On a survey boat each float carries the end of a crossbeam arm at its forward mounting, with a satellite antenna above. This part joins all three. The datum is the arm's axis over the middle of the float's pad.

- Pad: a flat 64 x 72 mm, the longer side across the boat, 15 mm below the axis. Inboard and outboard of this flat the pad follows the round float: 40 mm from the datum it lies 23 mm below the axis, and further out lower still. Four M4 inserts at 24 mm fore and aft and 27 mm to each side.
- Arm: 25 mm tube from inboard, ending 45 mm outboard of the datum. A level M4 bolt crosses it at 22 mm outboard.
- The float must slide off the arm by hand when that bolt is out.
- Antenna post: foot 38 mm across, on an M8 stud that enters 9 mm. Its seat is 26 mm above the axis and 25 mm inboard.
- Load: 140 N upward from the float.
- Sun, salt water and sand; 100 a year.

Tube, pad and antenna meet in three directions, in a shape that would take much milling. Printed in ASA it is one piece that stands sun and salt water.

The bore is 25.6 mm, 0.6 mm over the tube, so that sand does not jam it. It runs 95 mm deep and stops at a closed outer end, where the tube seats at 45 mm. That length spreads 140 N thinly. Rings 40 mm across stiffen both ends.

A flange 5 mm thick sits on the pad with four 4.5 mm holes. The body is cut away round the pad's flat, so that only the flange bears.

The antenna's boss is 38 mm across, like the post's foot. Its hole for an M8 heat-set insert is 10 mm deep and leaves 3.2 mm over the bore.

It is printed standing on its outer end, so the long bore comes out round. The boss needs support, and its hole is drilled clean afterwards.

CAD program (FreeCAD, mm):

```python
"""Fore socket."""

import math

import FreeCAD as App
import Part
from FreeCAD import Vector

CLEAR = {3: 3.4, 4: 4.5}  # ISO 273 medium
FLOAT_Y = 425
PLINTH_L, PLINTH_W, PLINTH_DROP = 64, 72, 15  # the pad's flat top, and how far it lies under the crossmember's axis
PAD_SCREWS = [(u * 24, v * 27) for u in (-1, 1) for v in (-1, 1)]
SOCKET_FLANGE, SOCKET_FLANGE_W, SOCKET_FLANGE_CORNER = 5, 94, 20
SLEEVE_D = 34
SLEEVE_FLATS = 32
LEAD_IN = 0.5
FLOAT_SOCKET_L, FLOAT_SOCKET_END, FLOAT_SOCKET_BORE, FLOAT_BOLT_Y = 100, 5, 25.6, 22
RING_D, RING_L, DIMPLE_D, DIMPLE = 40, 10, 22, 2.5
ANTENNA_Y = 400
ANTENNA_SEAT = 26
POST_D = 38
POST_STUD_D = 8
INSERT_HOLE = {2.5: (3.5, 6), 3: (4, 7), 4: (5, 7), 8: (9, 10)}  # diameter and depth for heat-set inserts

X, Y, Z = Vector(1, 0, 0), Vector(0, 1, 0), Vector(0, 0, 1)


def polygon(points):
    return Part.Face(Part.makePolygon(points + points[:1]))


def revolved(points):
    """The solid of a profile (radius, z) about the z axis."""
    return polygon([Vector(0, -r, z) for r, z in points]).revolve(Vector(0, 0, 0), Z, 360)


def sleeve_outline(z):
    """A socket's section: round, with two flats for the cross bolt, which lies along x."""
    r, x = SLEEVE_D / 2, SLEEVE_FLATS / 2
    y = math.sqrt(r**2 - x**2)
    a, b, c, d = Vector(x, -y, z), Vector(x, y, z), Vector(-x, y, z), Vector(-x, -y, z)
    return Part.Face(Part.Wire([
        Part.LineSegment(a, b).toShape(),
        Part.Arc(b, Vector(0, r, z), c).toShape(),
        Part.LineSegment(c, d).toShape(),
        Part.Arc(d, Vector(0, -r, z), a).toShape(),
    ]))


def make_fore_socket():
    """The tube runs along z, which points outboard; y is up."""
    half = FLOAT_SOCKET_L / 2
    bevel = (RING_D - SLEEVE_FLATS) / 2 + 3  # runs on into the sleeve
    socket = sleeve_outline(-half).extrude(Z * FLOAT_SOCKET_L)
    foot_w = SLEEVE_FLATS - 4
    socket = socket.fuse(Part.makeBox(foot_w, PLINTH_DROP, FLOAT_SOCKET_L, Vector(-foot_w / 2, -PLINTH_DROP, -half)))
    for end in (-1, 1):
        socket = socket.fuse(revolved([
            (0, end * half),
            (RING_D / 2, end * half),
            (RING_D / 2, end * (half - RING_L)),
            (RING_D / 2 - bevel, end * (half - RING_L - bevel)),
            (0, end * (half - RING_L - bevel)),
        ]))

    # the antenna's boss, with its insert hole
    boss_z = ANTENNA_Y - FLOAT_Y
    socket = socket.fuse(Part.makeCylinder(POST_D / 2, ANTENNA_SEAT - 8, Vector(0, 8, boss_z), Y))
    across, depth = INSERT_HOLE[POST_STUD_D]
    insert_hole = Part.makeCylinder(across / 2, depth + 2, Vector(0, ANTENNA_SEAT - depth, boss_z), Y)

    x, z, c = PLINTH_L / 2, SOCKET_FLANGE_W / 2, SOCKET_FLANGE_CORNER
    corners = [(x, c - z), (x, z - c), (x - c, z), (c - x, z), (-x, z - c), (-x, c - z), (c - x, -z), (x - c, -z)]
    flange = polygon([Vector(u, -PLINTH_DROP, v) for u, v in corners]).extrude(Y * SOCKET_FLANGE)
    for u, v in PAD_SCREWS:
        flange = flange.cut(Part.makeCylinder(CLEAR[4] / 2, SOCKET_FLANGE + 2, Vector(u, -PLINTH_DROP - 1, v), Y))
    socket = socket.fuse(flange).removeSplitter()

    # the seat on the pad's plinth
    seat = polygon([
        Vector(-PLINTH_L, -PLINTH_DROP - drop, end * (PLINTH_W / 2 + LEAD_IN + drop))
        for drop, end in ((0, -1), (0, 1), (RING_L, 1), (RING_L, -1))
    ]).extrude(X * (2 * PLINTH_L))

    bore, floor = FLOAT_SOCKET_BORE / 2, half - FLOAT_SOCKET_END
    tube = revolved([(0, -half), (bore + 1, -half), (bore, 1 - half), (bore, floor), (0, floor)])
    dimple = revolved([(0, half), (DIMPLE_D / 2, half), (DIMPLE_D / 2 - DIMPLE, half - DIMPLE), (0, half - DIMPLE)])
    bolt = Part.makeCylinder(CLEAR[4] / 2, 2 * RING_D, Vector(-RING_D, 0, FLOAT_BOLT_Y), X)
    for tool in (insert_hole, seat, tube, dimple, bolt):
        socket = socket.cut(tool)
    return socket.removeSplitter()


result = make_fore_socket()
Part.show(result)
```
